- Mounting for a vacuum ejector on top of a suction bar.
- The bar is a closed aluminium tube, 120 mm wide with 6 mm walls and outer corners rounded to 8 mm, and is itself under vacuum. Its wall must not be pierced here.
- Datum: the bar's centreline, 135 mm from its middle. The ejector has two screw holes, 48 mm to either side of the datum across the bar, in feet 7 mm thick. M6 × 16 screws hold it.
- Along the bar there is room from 85 to 200 mm from its middle.
- Load: under 1 kg of ejector and silencer, level or on edge, with the jolts of handling.
- The ejector is taken off for cleaning.
- Two per machine, 120 a year.

Threads in the bar's wall would leak, so they go into a separate strip that is welded on top. It is sawn from 30 × 10 mm flat bar in 6061-T6, which welds to the bar, and is tapped before welding while it is easy to hold.

The thickness follows from the screws. Of 16 mm, the ejector's foot takes 7, so 9 mm enter the pad. That is one and a half diameters, good for a thread in aluminium that is opened now and then. The tip stops 1 mm short of the bar, so the threads can run right through the pad.

The length is 112 mm, which leaves 8 mm beyond each screw's centre and stays inside the bar's width. The bar's top is flat over 104 mm, so each end of the pad reaches 4 mm out over a rounded corner, with a gap of up to 1.1 mm under it. The pad is therefore welded along its two long sides, over the flat, and not across its ends. At 30 mm wide it gives the ejector a steady seat and long seams on both sides.

The part in FreeCAD (millimetres):

```python
"""Ejector pad."""

import FreeCAD as App
import Part
from FreeCAD import Vector

BAR_PAD_T = 10
EJECTOR_BOLTS = 48
SIDES = (-1, 1)


def holes(d, depth, points):
    return [Part.makeCylinder(d / 2, depth, Vector(*p)) for p in points]


def make_ejector_pad():
    length, width = 2 * EJECTOR_BOLTS + 16, 30
    pad = Part.makeBox(length, width, BAR_PAD_T, Vector(-length / 2, -width / 2, 0))
    return pad.cut(holes(6, BAR_PAD_T, [(s * EJECTOR_BOLTS, 0, 0) for s in SIDES]))


result = make_ejector_pad()
Part.show(result)
```
